We need the outer face of a cart's wheel, the side everyone sees. It closes the hub against water and stops the tyre from creeping outward.

It lies on the hub cap, a flat face 160 across with an open 33 mm bore in the middle. An O-ring 2 thick lies in that face, 154 across its centre line, in a groove 1.5 deep. The cap offers three sets of screws about the axis: six M5 on 142 from 0°, six M6 on 86 from 30°, and three M4 on 88 from 0°. All have button heads with seals under them.

Outside 160 the tyre's flank lies level with the cap's face, and it is flat out to 184. Expect rain, grit and scrapes along walls. Yearly need: 80.

Everything here is flat, so one laser cut from 3 mm sheet makes the whole part. 6061-T6 keeps it light and takes clear anodising, which stands rain and looks clean.

At 177 across it covers 8.5 mm of the tyre's flank all round and still ends inside the flat, so its rim doesn't stand off where the tyre rounds away. There is no centre hole, so it closes the hub's bore by itself.

The O-ring needs an even squeeze. The six M5 screws sit only 6 mm inside its centre line, where a 3 mm sheet presses it down well. The holes are 5.5, 6.6 and 4.5, plain clearance for the three screw sizes, with flat rims for the heads' seals. Tumbling takes off the sharp edges before anodising.

CAD program (OpenSCAD, mm):

```openscad
// Wheel disc.

$fn = 96;

// Clearance hole diameters
CLEAR_M4 = 4.5;
CLEAR_M5 = 5.5;
CLEAR_M6 = 6.6;

DISC_D = 177;
DISC_T = 3;

// the rings of screw heads on the disc
TIE_PCD = 142;
DISC_PCD = 86;
SMALL_PCD = 88;

eps = 0.01;

// Holes evenly spaced on a pitch circle.
module circle_of(diameter, count, d, start = 0) {
    for (k = [0 : count - 1])
        rotate([0, 0, start + k * 360 / count])
            translate([diameter / 2, 0, -eps])
                cylinder(d = d, h = DISC_T + 2 * eps);
}

difference() {
    cylinder(d = DISC_D, h = DISC_T, $fn = 360);
    circle_of(TIE_PCD, 6, CLEAR_M5);
    circle_of(DISC_PCD, 6, CLEAR_M6, 30);
    circle_of(SMALL_PCD, 3, CLEAR_M4);
}
```
